A robot's column turns a little more than once round before it must be stopped. A lug on it catches this part and pushes it along a straight track until two crushable buffers at its leading end meet the track's end wall.

Datum: the middle of the track's floor. The track is 290 mm long and 48.3 wide. A cover plate lies over it from 25.6 to 33.5 mm up, with a slot 35 mm wide along the middle. The lug passes above the cover, from 41.6 to 88.6 mm up. The part must travel at least 50 mm each way before the buffers touch.

Each end carries two buffers, 22 mm across, 25 mm apart and 50 mm long, held by M5 screws that reach 9 mm into the part. In a runaway the lug pushes with 72 kN, and the part must survive. 1,000 a year.

The part is a block that fills the track, with a nose that rises through the slot. The body is 80 × 48 × 25.4 mm, which leaves 0.15 mm a side and 0.2 mm under the cover. With the buffers on, it travels 55 mm each way.

The nose is 34 mm wide, 30 mm long and 65.6 mm high above the track's floor, so it overlaps the lug by 24 mm. The push then acts 28 mm above the body. At the nose's root that gives 72,000 × 28.2 / 5,100 = 400 MPa. Structural steel would bend, so I use 42CrMo4, quenched and tempered to about 34 HRC. The cover keeps the slider from tipping.

Two M5 threads, 11 mm deep, lie 25 mm apart at half the body's height at each end. The block is sawn, quenched and tempered, and only then milled and blackened: at 34 HRC it still mills well. Quenched after milling, the slider could warp by more than its 0.15 mm a side, or crack at the sharp root of the nose.

The model, in FreeCAD:

```python
"""Stop slider. x runs along the track and z points up; the middle of the track's floor is at (0, 205, 130.4)."""

import math
import FreeCAD as App
import Part
from FreeCAD import Vector

X, Y = Vector(1, 0, 0), Vector(0, 1, 0)
BUFFER = (48, 25)
BUFFER_SCREWS = 25
PITCH = {3: 0.5, 4: 0.7, 5: 0.8, 6: 1, 8: 1.25, 10: 1.5, 12: 1.75, 16: 2, 20: 2.5}
TAP_DRILL = {3: 2.5, 4: 3.3, 5: 4.2, 6: 5, 8: 6.8, 10: 8.5, 12: 10.2, 16: 14, 20: 17.5}
TOWER_TOP = 156
TRACK_Y = 205
SLIDER_L, SLIDER_H, NOSE_L, NOSE_Y, NOSE_TOP = 80, 25.4, 30, (188, 222), 196


def tapped(at, way, m, length, point=140):
    """The cutter for a tapped blind hole; way points out of the work."""
    r = TAP_DRILL[m] / 2
    depth = length + 3 * PITCH[m]
    thread = Part.makeCylinder(m / 2, length, at, -way)
    drill = Part.makeCylinder(r, depth, at, -way)
    tip = Part.makeCone(r, 0, r / math.tan(math.radians(point / 2)), at - way * depth, -way)
    return thread.multiFuse([drill, tip])


def block(x0, x1, y0, y1, z0, z1):
    return Part.makeBox(x1 - x0, y1 - y0, z1 - z0, Vector(x0, y0, z0))


TRACK_Z = TOWER_TOP - SLIDER_H - 0.2
SLIDER_BUFFERS = [(Vector(s * SLIDER_L / 2, TRACK_Y, TRACK_Z + SLIDER_H / 2), X * s) for s in (1, -1)]


def buffer_threads(seats):
    return [tapped(at + Y * (s * BUFFER_SCREWS / 2), way, 5, 11) for at, way in seats for s in (-1, 1)]


def slider_block():
    base = block(-SLIDER_L / 2, SLIDER_L / 2, TRACK_Y - BUFFER[0] / 2, TRACK_Y + BUFFER[0] / 2, TRACK_Z, TRACK_Z + SLIDER_H)
    nose = block(-NOSE_L / 2, NOSE_L / 2, NOSE_Y[0], NOSE_Y[1], TRACK_Z + SLIDER_H, NOSE_TOP)
    return base.fuse(nose).removeSplitter()


part = slider_block()
for hole in buffer_threads(SLIDER_BUFFERS):
    part = part.cut(hole)

result = part
Part.show(result)
```
